- Ties a swinging handle lever to the hub on which it rocks.
- Lever: round steel tube, Ø32 x 1.8 mm, upright at this point. Its top end is 18 mm above the hub's axis, and a removable handle begins at 24 mm.
- Hub: steel tube, Ø32 with a 21.4 mm bore, lying across the machine. Its axis passes 28 mm in front of the lever's axis. It may be notched to suit.
- A Ø16 axle runs through the hub and must not be touched.
- Load: up to 1.1 kN between lever and hub, fore and aft, reversing with every stride.
- Indoors, sweat. 40,000 a year.

The lever's wall is only 1.8 mm, and a hub welded straight to it would put a reversing load into a small patch. A collar round the tube spreads that load over the whole circumference and gives the hub thicker metal to weld to.

It is a sawn length of S355 tube, 38 mm outside with a 2.8 mm wall. The 32.4 mm bore slides over the lever with 0.4 mm to spare.

The outside diameter is nearly at its limit. The collar's front comes within 9 mm of the hub's axis, 1 mm clear of the axle, and the hub is notched to receive it.

At 28 mm long it stays 2 mm inside the hub's outline at top and bottom, and leaves 4 mm of lever showing above for the weld. All three are powder coated as one.

The model, in CadQuery:

```python
"""Swing collar."""

import cadquery as cq

COLLAR_TUBE = (38, 2.8)
COLLAR_HALF = 14

size = COLLAR_TUBE
start = -COLLAR_HALF
end = COLLAR_HALF

result = (
    cq.Workplane("XY")
    .workplane(offset=start)
    .circle(size[0] / 2)
    .circle(size[0] / 2 - size[1])
    .extrude(end - start)
)
```
